People on the floor switch on an overhead unit with a hook stick. Give its handle something to catch.

The handle is a hollow aluminium casting. At the chosen spot its side wall is 6 mm thick and flat for 20 mm, measured from the handle's back edge. The back edge itself passes only about 8 mm off the box's cover. The stick's hook is 10 mm thick and must go in easily from below, at arm's length and more. It may pull with 200 N in any direction. The piece must not turn or work loose. Indoor air; one a unit, 2,000 a year.

A closed eye can't lose the hook, and bent wire makes one without welding. Both ends go through the handle's wall, 11 mm apart, so the eye can't turn; one end is threaded M6 for nuts on both sides of the wall.

The lower limb runs straight out and the upper one slopes back to about 22 mm above it, centre to centre, which opens the eye away from the cover. It clears a circle of about 15 mm, enough for the 10 mm hook. All bends have a 7 mm centre-line radius.

Pulled square at the inner tip, 32 mm out, 200 N gives 6.4 N m. Shared by two legs, the root of the thread sees about 300 MPa; carried by one leg alone, 600 MPa. Mild steel would bend, so the 6 mm wire is 23MnB4, hardened and tempered to 28 HRC after bending, then zinc plated.

The part in FreeCAD (millimetres):

```python
"""Loop.

y = 0 is the outer face of the handle's wall, and y runs out of it.
z = 0 is the lower limb's axis, 6 mm from the handle's back edge, and z runs away from the cover.
"""

import math

import FreeCAD as App
import Part
from FreeCAD import Vector

LOOP_D = 6
LOOP_R = 7
LOOP_LEGS = (0, 11)
LOOP_PATH = [(0, -14, LOOP_LEGS[0]), (0, 52, LOOP_LEGS[0]), (0, 13, 25), (0, 4, LOOP_LEGS[1]), (0, -12, LOOP_LEGS[1])]
points = [Vector(*p) for p in LOOP_PATH]
radius = LOOP_R
d = LOOP_D

edges = []
start = points[0]
for before, corner, after in zip(points, points[1:], points[2:]):
    u = (before - corner).normalize()
    v = (after - corner).normalize()
    half = u.getAngle(v) / 2
    setback = radius / math.tan(half)
    arc_start = corner + u * setback
    arc_mid = corner + (u + v).normalize() * (radius / math.sin(half) - radius)
    arc_end = corner + v * setback
    edges.append(Part.LineSegment(start, arc_start).toShape())
    edges.append(Part.Arc(arc_start, arc_mid, arc_end).toShape())
    start = arc_end
edges.append(Part.LineSegment(start, points[-1]).toShape())
path = Part.Wire(edges)

profile = Part.Wire([Part.makeCircle(d / 2, points[0], points[1] - points[0])])
rod = path.makePipeShell([profile], True, False)

result = rod
Part.show(result)
```
